Design the suction box of a carton gripper: 800 a year, two end to end per gripper, one design for both ends.

Datum: the middle of the top face, x lengthwise. The box may be 640 x 240 mm and 70 high. Two rails lie on top at y = ±70; M8 screws come down through them at x = ±148 and ±188 into loose steel nut bars. Two ejectors, 92 x 26 mm, stand at x = ±110, y = -103. Each hangs a valve, 19 mm across and 18 long, into the box and has M4 screws 24 mm either side. At x = ±307, y = -103 there is an M10x1 port, with an M4 screw at x = ±292. Underneath, a foam pad has 9 x 3 cells at 70 mm pitch; a 5 mm ball must shut off each uncovered cell. Between box and pad a 1 mm steel sheet is glued on, with a 10 x 2 mm slot at each ball, and keeps the balls in. Flat caps close the ends.

Half a bar of vacuum; 65 kg of cartons, doubled by acceleration. Keep it light.

The section is the same from end to end, and 800 boxes use 512 m a year, so an extrusion die pays. I choose 6063-T6, sawn to 640 mm and drilled.

The box is 66 mm high with 6 mm sides and a 10 mm floor. If all balls shut, the floor spans 228 mm under half a bar: 0.05 x 228² / 8 = 325 Nmm per mm, or about 20 MPa. The 10 mm also holds 27 chambers, 6 mm wide and 6 deep, each with a 2.5 mm hole that its ball closes.

Towards both sides the top is 24 mm thick. It takes a T-slot under each rail for the steel nut bars, and it surrounds the hanging valves and gives the M4 screws thread. In the middle, where nothing is fastened, it thins to 6 mm to save weight. The M10x1 port and its M4 screw are repeated at both ends, so one body serves either half; four M4 threads in each end hold the caps.

CAD program (CadQuery, mm):

```python
"""Vacuum body."""

import math
import cadquery as cq

DRILL_POINT = 140
PITCH = {3: 0.5, 4: 0.7, 5: 0.8, 6: 1, 8: 1.25, 10: 1.5, 12: 1.75, 16: 2, 20: 2.5, 24: 3}  # ISO 261
SQUEEZED = 0.8
SMALL_PLUG = (10, 1)  # thread, pitch
GASKET = 1
GRIP_RAIL_Y = 70
BODY_SLOT = (10, 10.5, 17, 20.5)
BODY, BODY_WALL, BODY_FLOOR, BODY_RIB, BODY_RIB_Y = (640, 240, 66), 6, 10, 24, 55
# screws are (thread, length), class 10.9, torqued, with threadlocker
CAP_THICK, CAP_SCREW, CAP_SCREW_AT = 6, (4, 16), [(y, z) for y in (-88, 88) for z in (-6, -60.5)]
BODY_X = BODY[0] / 2 + GASKET + CAP_THICK + 1
VALVE_GRID = (70, 70, 9, 3)
VALVE_ROOM = (6, 6)
VALVE_SEAT = 2.5
EJECTOR, EJECTOR_Y, EJECTOR_AT, EJECTOR_SCREW, EJECTOR_SCREW_AT, VALVE_SCREW_AT = (92, 26, 44), -103, (-110, 110), (4, 55), 24, 36
EJECTOR_PORT = 19.5
EJECTOR_SEAL = (20, 2)  # bore, cord
BLOW_OFF_SEAL = (14, 2)
BLOW_OFF_AT = 21


def drill(d, depth):
    """A drill with its point, sunk to its full depth below the origin."""
    r = d / 2
    tip = -depth - r / math.tan(math.radians(DRILL_POINT / 2))
    profile = [(0, tip), (r, -depth), (r, 0), (0, 0)]
    return cq.Workplane("XZ").polyline(profile).close().revolve(360, (0, 0, 0), (0, 1, 0))


def screw_holes(spots, screw, grip):
    """Blind tapped holes for screws that first pass through grip."""
    m, long = screw
    pitch = PITCH[m]
    depth = long - grip + 1.5 * pitch
    pilot = round(m - pitch + 0.01, 1)
    thread = cq.Workplane("XY").circle(m / 2).extrude(-depth)
    tool = drill(pilot, depth + 2 * pitch).union(thread).val()
    return spots.eachpoint(lambda loc: tool.moved(loc), True)


def seal_recess(spots, ring):
    bore, cord = ring
    return spots.circle(bore / 2 + cord).extrude(-SQUEEZED * cord)


EJECTORS = [(x, EJECTOR_Y) for x in EJECTOR_AT]
EJECTOR_SCREWS = [(x + way * EJECTOR_SCREW_AT, y) for x, y in EJECTORS for way in (-1, 1)]
# at both ends, so that one body serves both sides
BLOW_OFF_PORTS = [(way * (BODY_X - BLOW_OFF_AT), EJECTOR_Y) for way in (-1, 1)]
VALVE_SCREWS = [(way * (BODY_X - VALVE_SCREW_AT), EJECTOR_Y) for way in (-1, 1)]


def vacuum_body_section():
    """Outline and chamber; the top lies at z = 0, and has a T-slot under each rail."""
    (_, wide, high), (mouth, lip, room, deep) = BODY, BODY_SLOT
    slot = [(mouth / 2, 0), (mouth / 2, -lip), (room / 2, -lip), (room / 2, -deep)]
    outside = [(wide / 2 - 1, -high), (wide / 2, 1 - high), (wide / 2, -1), (wide / 2 - 1, 0), *((GRIP_RAIL_Y + way * y, z) for way in (1, -1) for y, z in slot[::way])]
    inside = [(wide / 2 - BODY_WALL, BODY_FLOOR - high), (wide / 2 - BODY_WALL, -BODY_RIB), (BODY_RIB_Y, -BODY_RIB), (BODY_RIB_Y - BODY_RIB, -BODY_WALL)]
    return [half + [(-y, z) for y, z in half[::-1]] for half in (outside, inside)]


BODY_ENDS = [
    cq.Plane((BODY[0] / 2, 0, 0), (0, 1, 0), (1, 0, 0)),
    cq.Plane((-BODY[0] / 2, 0, 0), (0, -1, 0), (-1, 0, 0)),
]

outside, chamber = vacuum_body_section()
body = cq.Workplane("YZ").polyline(outside).close().extrude(BODY[0] / 2, both=True)
body = body.cut(cq.Workplane("YZ").polyline(chamber).close().extrude(BODY[0] / 2, both=True))

# floor: valve chambers and valve seats
floor = cq.Plane((0, 0, -BODY[2]), (1, 0, 0), (0, 0, -1))
valve_room = drill(*VALVE_ROOM).val()
body = body.cut(cq.Workplane(floor).rarray(*VALVE_GRID).eachpoint(lambda loc: valve_room.moved(loc), True))
body = body.cut(cq.Workplane(floor).rarray(*VALVE_GRID).circle(VALVE_SEAT / 2).extrude(-BODY_FLOOR - 1))

# top: O-ring recesses, vacuum ports, blow-off ports, ejector and valve screws
top = cq.Workplane("XY")
plug_thread, plug_pitch = SMALL_PLUG
body = (
    body.cut(seal_recess(top.pushPoints(EJECTORS), EJECTOR_SEAL))
    .cut(seal_recess(top.pushPoints(BLOW_OFF_PORTS), BLOW_OFF_SEAL))
    .cut(top.pushPoints(EJECTORS).circle(EJECTOR_PORT / 2).extrude(-BODY_RIB - 1))
    .cut(top.pushPoints(BLOW_OFF_PORTS).circle(plug_thread / 2).extrude(-BODY_RIB - 2 * plug_pitch))
    .cut(screw_holes(top.pushPoints(EJECTOR_SCREWS + VALVE_SCREWS), EJECTOR_SCREW, EJECTOR[2]))
)

# jig: cap screws
for end in BODY_ENDS:
    body = body.cut(screw_holes(cq.Workplane(end).pushPoints(CAP_SCREW_AT), CAP_SCREW, CAP_THICK + GASKET))

result = body
```
